Two bearing housings must stand one above the other, their flanges 861 mm apart, with a turning shaft between them that nobody should be able to touch. Each housing has an 89 mm flange and a spigot of 82.4 mm diameter, 24 mm long, with three radial M4 threads at 60°, 180° and 300°, 11 mm from the flange. A deck with a 90 mm hole surrounds the part about 478 mm above its lower end. The top may be pushed sideways with 20 N if the rotor jams, and the room is dry, at 10 to 35 °C. One is built a year.

A stock drain pipe already fits: VU75 in PVC measures 89 mm outside, level with the flanges, and 83 inside, 0.3 mm clear of the spigots all round. It needs two saw cuts, 861 mm apart, and six 4.5 mm holes, 11 mm from the ends.

Stiffness is the question with plastic. The section's second moment is 750,000 mm⁴. Held only at its foot, with a modulus of 3,000 MPa, it would bend by 20 × 861³ / (3 × 3,000 × 750,000) = 1.9 mm at the top. The deck's hole leaves 0.5 mm round the pipe and steadies it before it gets that far.

PVC grows more with warmth than a steel shaft does, so one of the bearings has to float.

The part in CadQuery (millimetres):

```python
"""Column."""

import cadquery as cq

CLEAR = {3: 3.4, 4: 4.5, 5: 5.5, 6: 6.6, 8: 8.4}  # ISO 273 clearance holes
SHELF_Z = 130
COLUMN_D = 89
COLUMN_WALL = 3
COLUMN_TOP = 1131
COLUMN_SCREW = 11
COLUMN_SCREW_AT = (60, 180, 300)
PEDESTAL_H = 70
PILLAR_L = 60
LOWER_Z = SHELF_Z + PEDESTAL_H + PILLAR_L
LOWER_FLANGE = 10
COLUMN_L = COLUMN_TOP - LOWER_Z - LOWER_FLANGE

part = (
    cq.Workplane("XY")
    .circle(COLUMN_D / 2)
    .circle(COLUMN_D / 2 - COLUMN_WALL)
    .extrude(COLUMN_L)
)

screw_holes = (
    cq.Workplane("YZ")
    .pushPoints([(0, COLUMN_SCREW), (0, COLUMN_L - COLUMN_SCREW)])
    .circle(CLEAR[4] / 2)
    .extrude(COLUMN_D)
)
for angle in COLUMN_SCREW_AT:
    part = part.cut(screw_holes.rotate((0, 0, 0), (0, 0, 1), angle))

result = part
```
